In an air-cooled MIG torch this piece joins the neck to the contact tip. It carries the welding current, lets the wire's liner through and spreads the shielding gas round the tip.

Measure from the neck's front face, forward positive. The neck is Ø14 with an M8 × 1 thread 12 deep; gas arrives through it, round a Ø3.5 liner. The nozzle's insert is Ø12 outside, has an M10 × 1 thread, and must end up from 3 to 11. Its insulator begins at 0.3 and is Ø12 inside; beyond it the nozzle is Ø13 at its narrowest. The contact tip has an M6 thread 6 long and should seat at 21.5.

It gets hot, and it's a spare that welders change with a small spanner, nozzle off. 200 a year for new robots.

Current, heat and three threads on one axis make this a bar-turned part. Brass C360 conducts well enough over such a short length and cuts clean fine threads.

An M8 × 1 stub, 8 long, screws into the neck until a 3 mm collar seats on its face, so the current has a flat contact as well as the thread. The collar is Ø11.8, just inside the insulator, with flats 10 apart for the spanner. The insert screws up against its front. Reliefs of 6.5 and 8.5 behind the two outer threads let both parts seat fully.

The bore is 4.5, which leaves 6.3 mm² round the liner for gas. It opens to 5 ahead of the insert, where four 1.5 holes let the gas out sideways. Their 7.1 mm² don't throttle it, and they lie at 13.25, clear of the insert's end. The M6 thread is 7.5 deep for the tip's 6, so the tip seats on its shoulder.

The model, in CadQuery:

```python
"""Diffuser."""

import cadquery as cq

CHAMFER = 0.3
TORCH_D = 17
DIFFUSER_FLATS = 10
FLANGE_D, FLANGE_H = 11.8, 3
BASE, TOP = -10, 21.5
GAS_HOLE_D, GAS_HOLE_Z, TIP_THREAD = 1.5, 13.25, (6, 14)


def spun(points):
    """Revolves a closed row of (diameter, level) corners."""
    profile = [(0, points[0][1]), *[(d / 2, z) for d, z in points], (0, points[-1][1])]
    return cq.Workplane("XZ").polyline(profile).close().revolve(360, (0, 0), (0, 1))


body = spun([
    (8 - 2 * CHAMFER, BASE), (8, BASE + CHAMFER),
    (8, -2 - CHAMFER), (8 - 2 * CHAMFER, -2),
    (6.5, -2), (6.5, 0),
    (FLANGE_D - 2 * CHAMFER, 0), (FLANGE_D, CHAMFER),
    (FLANGE_D, FLANGE_H - CHAMFER), (FLANGE_D - 2 * CHAMFER, FLANGE_H),
    (8.5, FLANGE_H), (8.5, 5),
    (10 - 2 * CHAMFER, 5), (10, 5 + CHAMFER),
    (10, 11 - CHAMFER), (10 - 2 * CHAMFER, 11),
    (8.5, 11), (8.5, TOP - CHAMFER), (8.5 - 2 * CHAMFER, TOP),
])

bore = spun([
    (4.5 + 2 * CHAMFER, BASE), (4.5, BASE + CHAMFER), (4.5, 12.5),
    (5, 12.5), (5, TIP_THREAD[1]),
    (TIP_THREAD[0], TIP_THREAD[1]), (TIP_THREAD[0], TOP),
])

flat_x = (DIFFUSER_FLATS + TORCH_D) / 2
flats = (
    cq.Workplane("XY")
    .pushPoints([(-flat_x, 0), (flat_x, 0)])
    .rect(TORCH_D, 2 * TORCH_D)
    .extrude(FLANGE_H)
)

diffuser = body.cut(bore).cut(flats)
for plane in ("YZ", "XZ"):
    gas_hole = (
        cq.Workplane(plane, origin=(0, 0, GAS_HOLE_Z))
        .circle(GAS_HOLE_D / 2)
        .extrude(TORCH_D, both=True)
    )
    diffuser = diffuser.cut(gas_hole)

result = diffuser
```
